- Stands in each corner of a sheet-metal equipment box and ties floor and lid together; eight in each product, 40 a year.
- Datum: the inside of the box's floor. The rim is 141 mm above it.
- The lid lies on a foam gasket on the rim. It is 6 mm thick and should be pressed to 4 mm.
- From below, a stainless M6 screw comes 13 mm into the pillar; from above, another comes 11.5 mm. Each is tightened to about 5 kN. The lid is plastic; its screw clamps a stainless sleeve, 10 mm across with a 6.6 mm bore and flush with the lid's underside, on the pillar.
- Water must not creep in along the screws. O-rings of 12 mm bore and 2 mm cord are available; each should be pressed to 1.5 mm.
- Room: the battery's nearest corner is 19 mm from the pillar's axis, the nearest wall 26 mm.
- Salt air.

The pillar's length is what sets the gasket: 141 + 4 = 145 mm, so the lid stops there however hard the screw is turned. That makes it a turned part, faced at both ends, from 20 mm aluminium bar.

Each end has a boss 12 mm across and 1.5 mm high. The O-ring fits round it and is pressed from 2 to 1.5 mm when the boss touches metal. The 20 mm shoulder backs the ring, which is 16 mm across outside.

The boss carries the screw's force. Round the M6 thread it has about 85 mm², so 5 kN makes 59 MPa. At the top the lid's sleeve bears on only 44 mm² of it, which makes 113 MPa, still less than half of the 240 MPa at which 6061-T6 yields. Both ends are tapped 18 mm deep, more than either screw needs, and the two threads stay far apart, so no water path runs through the pillar. Its body stands inside the closed box, so it is left bare. The boss faces and the threads lie on the wet side of the O-rings, where salt water would eat the aluminium next to the stainless screws, so both screws and both boss faces get jointing paste when they are fitted.

CAD program (OpenSCAD, mm):

```openscad
// Box pillar. Takes the box's screw and the lid's; the boss at each end sets the squeeze of its O-ring, and its length that of the gasket.

$fn = 96;
eps = 0.01;

BOX_H = 143;
BOX_T = 2;
GASKET_T = 6;
GASKET_SQUEEZE = 2;
PILLAR_D = 20;
RING_BORE = 12;
RING_ROOM = 1.5;
SCREW_M = 6;
SCREW_PITCH = 1;
SCREW_DEPTH = 18;

LID_Z = BOX_H + GASKET_T - GASKET_SQUEEZE;
PILLAR_L = LID_Z - BOX_T;

// Tapped hole up from z = 0; it ends in the drill's point.
module tapped(m, pitch, depth) {
    core = m - pitch;
    deep = depth + 2 * pitch;
    rotate_extrude()
        polygon([
            [0, -eps],
            [m / 2, -eps],
            [m / 2, depth],
            [core / 2, depth],
            [core / 2, deep],
            [0, deep + 0.3 * core]
        ]);
}

module pillar() {
    difference() {
        union() {
            cylinder(d = RING_BORE, h = PILLAR_L);
            translate([0, 0, RING_ROOM])
                cylinder(d = PILLAR_D, h = PILLAR_L - 2 * RING_ROOM);
        }
        tapped(SCREW_M, SCREW_PITCH, SCREW_DEPTH);
        translate([0, 0, PILLAR_L])
            mirror([0, 0, 1])
                tapped(SCREW_M, SCREW_PITCH, SCREW_DEPTH);
    }
}

pillar();
```
